- Closes the top, sides and rear of a mains power module that slides into a bay 115.8 wide and 39.8 high; nothing may stand proud.
- Datum: x to the left seen from the front, y back from the front panel's face, z down from the module's top. Underside at z = 39.
- Front panel's top flange: 114 wide, fills z = 0 to 1 back to y = 13; M3 screws from above at x = ±49.5, y = 7.5.
- Tray: outer side faces 112.6 apart, top edges at z = 24, M3 threads in them at y = 104.5, z = 29. Its floor ends at y = 110.7.
- Output connector: 18 wide, 14 high, centred at x = 35, z = 24.4, mouth at y = 112.
- Air: 1 l/s must cross from side to side. Live parts inside; no 12 mm finger may enter.
- Must conduct to the tray for earth.
- Handling loads only. 4,000 a year.

Air must pass and fingers must not, so the slots decide how this piece is made. It has 101 of them, which suits a turret punch; the 1 mm galvanised sheet is then folded, and its bare zinc carries earth.

Each side has 25 upright slots, 2 x 20 mm with 2 mm webs. They end at z = 23.5, just above the tray's edge. Their 995 mm2 passes 1 l/s at about 1 m/s. The top has 32 more and the rear 19.

Outside width is 115 mm, 0.4 mm clear of the bay each side and 0.2 mm clear of the tray inside. The sides run down to z = 35.5 and lap the tray by 11.5 mm.

A lip steps down one sheet under the front flange and has holes for clinched nuts. The side screws sit in countersinks 0.7 mm deep, so their heads are flush.

The rear window, 19.2 x 15 mm, clears the connector by at least 0.5 mm all round.

The part in CadQuery (millimetres):

```python
"""Cover. Lies on its back."""

from math import radians, tan
import cadquery as cq

T, BEND_R, SEAM = 1, 1, 0.3  # sheet, inside radius, gap at the seams
CASE_W, CASE_D, CASE_H = 115, 112, 39
LIP_IN, LIP_FRONT = 3, 2  # lip under the faceplate's flange: in from the sides and from the front
STEP_ANGLE = 12  # a shallow step down to the lip, with a relief slit at each end
SEAM_UP = 3.5  # where the cover's sides end; below it the tray stands one sheet back from flush
SLOT_W, SLOT_PITCH, SLOT_R = 2, 4, 0.5
TOP_SLOTS = [(-44.5, 15), (-18, 34), (18, 34), (44.5, 15)]  # middle, length
TOP_BANDS, TOP_ROWS = (21, 93), 4  # first row of each band
WALL_SLOT_L, WALL_SLOT_DOWN = 20, 13.5  # upright slots: length, middle below the top
SIDE_SLOT_Y, SIDE_SLOTS = 11, 25
REAR_SLOT_X, REAR_SLOTS = -50, 19
TOP_SCREW_X, FRONT_SCREW_Y = 49.5, 7.5
SIDE_SCREW_Y, SIDE_SCREW_UP = 104.5, 10
CLINCH_HOLE = 4.2
CSK_D, CSK_HOLE = 5.4, 4  # for thin, undercut M3 heads: a full ISO head would land on the nut
FACE_H = 40
CORNER_R = 2
FLANGE_D = 13
BOARD_T = 1.6
STANDOFF_H = 6
OUTPUT_AT = (-35, 97)
OUTPUT_W = 18
OUTPUT_H = 14
CASE_Z = (FACE_H - CASE_H) / 2
BOARD_Z = CASE_Z + STANDOFF_H
PARTS_Z = BOARD_Z + BOARD_T
BEND_OUT = BEND_R + T
STEP_TANGENT = (BEND_R + T / 2) * tan(radians(STEP_ANGLE / 2))
STEP_FOOT = FLANGE_D + STEP_TANGENT
STEP_HEAD = STEP_FOOT + T / tan(radians(STEP_ANGLE))
SLIT_END = STEP_HEAD + T / 2
WALL_Y = CASE_D - T - SEAM  # where the sides and the tray's floor end
COVER_END = CASE_D - BEND_OUT  # where the rear bend starts
WINDOW_W, WINDOW_H = OUTPUT_W + 1.2, OUTPUT_H + 1
WINDOW_DOWN = CASE_Z + CASE_H - PARTS_Z - OUTPUT_H / 2


def block(xs, ys, zs):
    """A box between two values on each axis."""
    return (
        cq.Workplane()
        .box(xs[1] - xs[0], ys[1] - ys[0], zs[1] - zs[0], centered=False)
        .translate((xs[0], ys[0], zs[0]))
    )


half = CASE_W / 2

# a U, open side up
cover = (
    block((-half, half), (T + SEAM, WALL_Y), (0, CASE_H - SEAM_UP))
    .edges("|Y and <Z")
    .fillet(BEND_OUT)
    .faces(">Z or <Y or >Y")
    .shell(-T)
    .cut(block((-half, half), (0, FLANGE_D), (0, BEND_OUT)))
    .cut(block((BEND_OUT - half, half - BEND_OUT), (0, SLIT_END), (0, T)))
)

# stepped lip in front
miter = T / 2 * tan(radians(STEP_ANGLE / 2))
lip = (
    cq.Workplane("YZ", origin=(LIP_IN - half, 0, 0))
    .polyline(
        [
            (LIP_FRONT, T),
            (STEP_FOOT - miter, T),
            (STEP_HEAD - miter, 0),
            (SLIT_END, 0),
            (SLIT_END, T),
            (STEP_HEAD + miter, T),
            (STEP_FOOT + miter, 2 * T),
            (LIP_FRONT, 2 * T),
        ]
    )
    .close()
    .extrude(CASE_W - 2 * LIP_IN)
)
for y, z, radius in [
    (STEP_FOOT - miter, T, BEND_R),
    (STEP_FOOT + miter, 2 * T, BEND_OUT),
    (STEP_HEAD - miter, 0, BEND_OUT),
    (STEP_HEAD + miter, T, BEND_R),
]:
    lip = lip.edges(cq.selectors.NearestToPointSelector((0, y, z))).fillet(radius)
clinch_holes = (
    cq.Workplane()
    .pushPoints([(x, FRONT_SCREW_Y) for x in (-TOP_SCREW_X, TOP_SCREW_X)])
    .circle(CLINCH_HOLE / 2)
    .extrude(2 * T)
)
cover = cover.union(lip).cut(clinch_holes)

# rear wall
rear = (
    block((BEND_OUT - half, half - BEND_OUT), (COVER_END - T, CASE_D), (0, CASE_H))
    .edges("|X and >Y and <Z")
    .fillet(BEND_OUT)
    .faces("<Y or >Z or <X or >X")
    .shell(-T)
)
cover = (
    cover.cut(block((-half, half), (COVER_END, CASE_D), (0, BEND_OUT)))
    .union(rear)
    .union(block((-half, half), (CASE_D - T, CASE_D), (BEND_OUT, CASE_H)))
    .edges("|Y and >Z")
    .fillet(CORNER_R)
)

for x, length in TOP_SLOTS:
    cover = cover.cut(
        cq.Workplane()
        .pushPoints([(x, y + row * SLOT_PITCH) for y in TOP_BANDS for row in range(TOP_ROWS)])
        .rect(length, SLOT_W)
        .extrude(T)
        .edges("|Z")
        .fillet(SLOT_R)
    )

side_slots = (
    cq.Workplane("YZ", origin=(-half, 0, 0))
    .pushPoints([(SIDE_SLOT_Y + n * SLOT_PITCH, WALL_SLOT_DOWN) for n in range(SIDE_SLOTS)])
    .rect(SLOT_W, WALL_SLOT_L)
    .extrude(CASE_W)
    .edges("|X")
    .fillet(SLOT_R)
)
rear_slots = (
    cq.Workplane("XZ", origin=(0, CASE_D, 0))
    .pushPoints([(REAR_SLOT_X + n * SLOT_PITCH, WALL_SLOT_DOWN) for n in range(REAR_SLOTS)])
    .rect(SLOT_W, WALL_SLOT_L)
    .extrude(T)
    .edges("|Y")
    .fillet(SLOT_R)
)
window = (  # for the output connector
    cq.Workplane("XZ", origin=(0, CASE_D, 0))
    .center(-OUTPUT_AT[0], WINDOW_DOWN)
    .rect(WINDOW_W, WINDOW_H)
    .extrude(T)
)
cover = cover.cut(side_slots).cut(rear_slots).cut(window)

for plane, x in (("ZY", -half), ("YZ", half)):
    cover = (
        cover.copyWorkplane(cq.Workplane(plane, origin=(x, SIDE_SCREW_Y, CASE_H - SIDE_SCREW_UP)))
        .pushPoints([(0, 0)])
        .cskHole(CSK_HOLE, CSK_D, 90, depth=T)
    )

result = cover
```
